Design a clamp that presses a rubber grommet onto the top of a motor's plastic terminal box, so that the grommet seals the cable and holds it.

Heights count from the box's top, and the cable's axis is the centre.
- Grommet, unloaded: a cone 13 mm across at the foot and 12.4 mm at its shoulder, 5.75 mm high, with a 6.8 mm bore that the cable stretches. Above that a neck of 9.6 mm, narrowing to 9.2 at 13 mm. Press the shoulder down by 0.75 mm. The rubber needs room to bulge: about 15 % of the cavity around the 7.5 mm cable should stay free.
- Box: two pilot holes, 2.1 mm wide and 12 deep, 16 mm to either side of the centre, for 2.5 x 12 tapping screws. Its top is a 31.6 mm disc with a small boss at each hole.

The clamp sits outside the seal, in oil mist and water jets. 10,000 a year.

The clamp must bottom out on the box, so that its depth and not the screwdriver sets the squeeze. Its seat is therefore 5.0 mm deep: 5.75 less the 0.75 asked for.

The seat is 15 mm across at the mouth and 14.2 at its ceiling. That is about 2 mm wider than the grommet, which gives the rubber its room, and the taper helps the moulding off its core. The neck passes through a 10.2 mm opening.

Around the seat stands a boss 7.5 mm high. It is 19 mm across at its base, with 2 mm of wall at the mouth. Straight flanks run from it to two ears of 3.5 mm radius, so the screws' pull reaches the boss without a waist. The ears are 4 mm thick, which leaves 8 mm of each screw in the box. Their holes are 2.9 mm.

I mould it in PBT-GF30, which is stiff, creeps little under the rubber's steady push and bears oil.

CAD program (CadQuery, mm):

```python
"""Power clamp."""

from math import sqrt
import cadquery as cq

DRAFT = 1
POWER_PITCH = 32
CLAMP_THREAD = (2.5, 4.7, 5.4)  # the screw's size; the other two are depths of tapped holes, not used for this clamp
CLAMP_EAR_R, CLAMP_T, CLAMP_D, CLAMP_H = 3.5, 4, 19, 7.5
SEAT_FOOT_D, SEAT_SHOULDER_D, SEAT_NECK_D, GROMMET_SEAT = 15, 14.2, 10.2, 5
CLEAR = {2: 2.4, 2.5: 2.9, 3: 3.4}


def clamp_outline(pitch):
    """An oval flange: tangents from the boss to the ears."""
    lean = (CLAMP_D / 2 - CLAMP_EAR_R) / (pitch / 2)
    across = sqrt(1 - lean ** 2)
    boss_x, boss_y = CLAMP_D / 2 * lean, CLAMP_D / 2 * across
    ear_x, ear_y = pitch / 2 + CLAMP_EAR_R * lean, CLAMP_EAR_R * across
    end = pitch / 2 + CLAMP_EAR_R
    return (
        cq.Workplane("XY")
        .moveTo(boss_x, boss_y)
        .threePointArc((0, CLAMP_D / 2), (-boss_x, boss_y))
        .lineTo(-ear_x, ear_y)
        .threePointArc((-end, 0), (-ear_x, -ear_y))
        .lineTo(-boss_x, -boss_y)
        .threePointArc((0, -CLAMP_D / 2), (boss_x, -boss_y))
        .lineTo(ear_x, -ear_y)
        .threePointArc((end, 0), (ear_x, ear_y))
        .close()
    )


def turned(corners):
    """A solid turned about Z, from corners (radius, z)."""
    return cq.Workplane("XZ").polyline(corners).close().revolve(360, (0, 0), (0, 1))


pitch = POWER_PITCH

hole = CLEAR[CLAMP_THREAD[0]] / 2

flange = clamp_outline(pitch).extrude(CLAMP_T, taper=DRAFT)

boss = (
    turned([(0, CLAMP_T), (CLAMP_D / 2 - 0.3, CLAMP_T), (CLAMP_D / 2 - 0.5, CLAMP_H), (0, CLAMP_H)])
    .edges(">Z")
    .fillet(1.5)
)

seat = (
    turned([(0, 0), (SEAT_FOOT_D / 2, 0), (SEAT_SHOULDER_D / 2, GROMMET_SEAT), (SEAT_NECK_D / 2, GROMMET_SEAT),
            (SEAT_NECK_D / 2 + 0.1, CLAMP_H), (0, CLAMP_H)])
    .edges("%CIRCLE")
    .edges(cq.selectors.RadiusNthSelector(-2))
    .fillet(0.5)
)

screw_holes = cq.Workplane("XY").rarray(pitch, 1, 2, 1).circle(hole).extrude(CLAMP_T, taper=-DRAFT)

result = flange.union(boss).cut(seat).cut(screw_holes)
```
